A small robot's head turns on a servo that hangs inside it, output down. We need the piece under it that closes the top of the torso and holds the servo's horn still.

Take the torso's centre line as x = 0, left positive, and the hip line as y = 0, forward positive.

- Horn: 20 mm across, its face down on this part at x = 0, y = -3.5 mm. It has an 8 mm hub, 1.5 mm long, and eight screw holes on a 14 mm circle.
- Side plates: flat flanges below, with M2 threads at x = ±34.5, y = 11 and -6. The left flange also has a 2.3 mm hole and a slot at x = 33.7, y = 16.5 and -11.5.
- Two flat servo leads, 3.4 mm wide, come up at the rear, within 9 mm of the centre line and behind y = -14.

The neck servo stalls at 0.73 N m. Build rate is 1,000 a year, for indoor use.

A flat plate does this job, so there is nothing to bend: 5052 aluminium, 1.5 mm, turret punched. The thickness equals the length of the horn's hub, which an 8.2 mm hole centres. Four screws on the 14 mm circle hold the horn. At stall each carries 0.73 / (4 x 0.007) = 26 N.

The two side flanges are separate pieces, and their spacing varies. I therefore locate the plate on the left one only, with two half-sheared 2.0 mm pegs. The left screws have round 2.4 mm holes; the right ones have slots 3.4 mm long across the torso, which take up 0.7 mm either way.

A notch 24 mm wide and 8 mm deep in the rear edge lets the servo leads up without threading their plugs through a hole. There is also a narrow 3 x 12 mm slot toward each side.

CAD program (CadQuery, mm):

```python
"""Top plate. Its top is z = 0; +z points down and +y forward."""

import cadquery as cq

SERVO_BOTTOM = -20
SERVO_TOP = 17.5
LEAD_IN = 0.3
M2_CLEAR = 2.2
M2_WIDE = 2.4
PEG_D = 2
PEG_H = 0.8
PEG_AT = 4.3
FRAME_SLOT = (3.4, 2.6)
HORN_CIRCLE = 14
HUB_CLEAR = 8.2
SHEET = 1.5
BEND_R = 1.5
BEND = SHEET + BEND_R
SPAN_IN = 47
INNER = SPAN_IN / 2
SHOULDER_X = 45.5
NECK_Y = 3.5
FRONT = -26.5
BACK = -SERVO_BOTTOM + SHEET
MID_Y = (FRONT + BACK) / 2
SIDE_X = SHOULDER_X - INNER + SERVO_TOP + SHEET
FRAME_SCREW_X = 34.5
TOP_SCREW_Y = (MID_Y - 8.5, MID_Y + 8.5)
TOP_SLOT, TOP_SLOT_AT = (3, 12), (28.5, 2)
TOP_PEG_Y = 14
LEAD_NOTCH = (24, 8)

PEG_X = SIDE_X - BEND - PEG_AT
TOP_PEGS = [(PEG_X, -MID_Y + s * TOP_PEG_Y) for s in (-1, 1)]

half, (notch, deep) = SIDE_X - 2, LEAD_NOTCH

hub = (
    cq.Workplane("XY", origin=(0, -NECK_Y, 0))
    .circle(HUB_CLEAR / 2)
    .extrude(SHEET)
    .polarArray(HORN_CIRCLE / 2, 45, 360, 4)
    .circle(M2_CLEAR / 2)
    .extrude(SHEET)
)

# each peg has a rolled edge that leads it in, and leaves a pit behind it
pegs = (
    cq.Workplane("XY", origin=(0, 0, SHEET))
    .pushPoints(TOP_PEGS)
    .circle(PEG_D / 2)
    .extrude(PEG_H)
    .faces(">Z")
    .edges()
    .chamfer(LEAD_IN)
)

result = (
    cq.Workplane("XY")
    .polyline([
        (half, -FRONT),
        (half, -BACK),
        (notch / 2, -BACK),
        (notch / 2, deep - BACK),  # the notch is the way for the shoulder pitch leads
        (-notch / 2, deep - BACK),
        (-notch / 2, -BACK),
        (-half, -BACK),
        (-half, -FRONT),
    ])
    .close()
    .extrude(SHEET)
    .edges("|Z")
    .edges("<Y or >Y")
    .fillet(2)
    .cut(hub)
    .pushPoints([(FRAME_SCREW_X, -y) for y in TOP_SCREW_Y])
    .circle(M2_WIDE / 2)
    .cutBlind(SHEET)
    .pushPoints([(-FRAME_SCREW_X, -y) for y in TOP_SCREW_Y])
    .slot2D(*FRAME_SLOT)
    .cutBlind(SHEET)
    .pushPoints([(s * TOP_SLOT_AT[0], -TOP_SLOT_AT[1]) for s in (-1, 1)])
    .slot2D(TOP_SLOT[1], TOP_SLOT[0], 90)
    .cutBlind(SHEET)
    .pushPoints(TOP_PEGS)
    .circle(PEG_D / 2)
    .cutBlind(PEG_H)
    .union(pegs)
)
```
